Needed: the larger half of a servo's third gear, 20,000 a year. It is fixed to a steel 12-tooth pinion, module 0.4, 25 degrees, shift +0.3, root diameter 4.04 mm, whose end can be turned to suit.

It is driven by a 10-tooth pinion, module 0.4, 25 degrees, shift +0.25, on 9.0 mm centres, at 3.5:1. On the opposite side a shaft of 6.6 mm diameter stands 10.8 mm from the wheel's axis.

Heights are from the top face of the output gear, which passes underneath and may rise by 0.15. A fixed thrust face lies at 2.9, and the third gear itself may rise by 0.2. The driving teeth reach from −0.8 to 2.6.

Torque at stall is 0.40 N m, reversing. The gear is greased. Keep it light, as the servo is near its mass limit.

The tooth force is 400 / 7 = 57 N. The heights allow a face of 2.3 mm, from 0.3 to 2.6, so the load is 57 / (2.3 x 0.4) = 62 MPa. A tooth-form factor a little over 3 makes that about 200 MPa at the root. 7075-T6 stands it at about a third of steel's weight; a thin nickel coat covers the teeth.

There are 35 teeth. A shift of −0.25 matches the pinion's and keeps the 9.0 mm centres. It also brings the tips down to 14.6 mm, which clears the shaft by 0.2 mm.

A plain round press fit would have to carry 0.40 N m by friction. I broach the bore to the pinion's own tooth form instead, tight on the tips and flanks of its stub teeth.

That press swells the wheel slightly, so its teeth are thinned by 0.045 mm.

CAD program (build123d, mm):

```python
"""Third wheel. Its lower face is at z = 0, which lies 0.3 above the top face of the output gear."""

from math import acos, cos, degrees, pi, radians, sin, sqrt, tan
from typing import NamedTuple
from build123d import *

class Gear(NamedTuple):
    """Involute spur teeth; the shift is in modules, the backlash comes off each tooth."""

    module: float
    teeth: int
    shift: float
    backlash: float = 0.015
    pressure: float = 20

    @property
    def pitch_d(self):
        return self.module * self.teeth

    @property
    def tip_d(self):
        return self.pitch_d + 2 * self.module * (1 + self.shift)

    @property
    def root_d(self):
        return self.tip_d - 4.5 * self.module


THINNED = 0.045  # off each tooth, as the wheel swells when its pinion is pressed in
LOADED_PRESSURE = 25
THIRD_WHEEL = Gear(0.4, 35, -0.25, THINNED, LOADED_PRESSURE)
THIRD_PINION = Gear(0.4, 12, 0.3, pressure=LOADED_PRESSURE)
PRESS = 0.03
THIRD_WHEEL_T = 2.3


def polar(r, angle):
    return r * cos(angle), r * sin(angle)


def flank(gear, top_d, steps):
    """Radius and half the tooth's angle, from the root up the involute to top_d."""
    pressure = radians(gear.pressure)
    base = gear.pitch_d / 2 * cos(pressure)
    thickness = gear.module * (pi / 2 + 2 * gear.shift * tan(pressure)) - gear.backlash
    start = max(base, gear.root_d / 2)
    rolls = [tan(acos(base / r)) for r in (start, top_d / 2)]
    points = []
    for k in range(steps + 1):
        roll = rolls[0] + (rolls[1] - rolls[0]) * sqrt(k / steps)
        r = base * sqrt(1 + roll**2)
        points.append((r, thickness / gear.pitch_d + tan(pressure) - pressure - roll + acos(base / r)))
    return points


def teeth(gear, plane=Plane.XY):
    """The toothed outline, with the middle of a tooth on +x."""
    side, root, pitch = flank(gear, gear.tip_d, 4), gear.root_d / 2, 2 * pi / gear.teeth
    foot = side[0][1]
    with BuildLine() as tooth:
        rising = Spline(*[polar(r, -a) for r, a in side])
        falling = Spline(*[polar(r, a) for r, a in reversed(side)])
        ThreePointArc(rising @ 1, (gear.tip_d / 2, 0), falling @ 0)
        ThreePointArc(polar(root, foot), polar(root, pitch / 2), polar(root, pitch - foot))
        if side[0][0] > root + 1e-6:
            Line(polar(root, -foot), rising @ 0)
            Line(falling @ 1, polar(root, foot))
    with BuildSketch(plane) as wheel:
        make_face([edge.rotate(Axis.Z, degrees(k * pitch)) for k in range(gear.teeth) for edge in tooth.edges()])
    return wheel.sketch


def stub_d(pinion):
    """A pinion's end is turned down to this; the stubs of its teeth key it in the wheel."""
    return round(pinion.root_d + 2.2 * pinion.module, 1)


def serration(pinion):
    """The corners of the broached bore that takes a pinion's stub teeth, tight on their tips and flanks."""
    land = pinion.root_d / 2 + 0.02
    side = [(r, a - PRESS / 4 / r) for r, a in flank(pinion, stub_d(pinion) - PRESS, 2)]
    side = [(land, side[0][1])] + [(r, a) for r, a in side if r > land + 0.05]
    tooth = [(r, -a) for r, a in side] + [(side[-1][0], 0)] + side[::-1]
    return [polar(r, k * 2 * pi / pinion.teeth + a) for k in range(pinion.teeth) for r, a in tooth]


gear = THIRD_WHEEL
thickness = THIRD_WHEEL_T
on_pinion = THIRD_PINION

with BuildPart() as wheel:
    extrude(teeth(gear), thickness, dir=(0, 0, 1))
    with BuildSketch():
        Polygon(*serration(on_pinion), align=None)
    extrude(amount=thickness, mode=Mode.SUBTRACT)

result = wheel.part
```
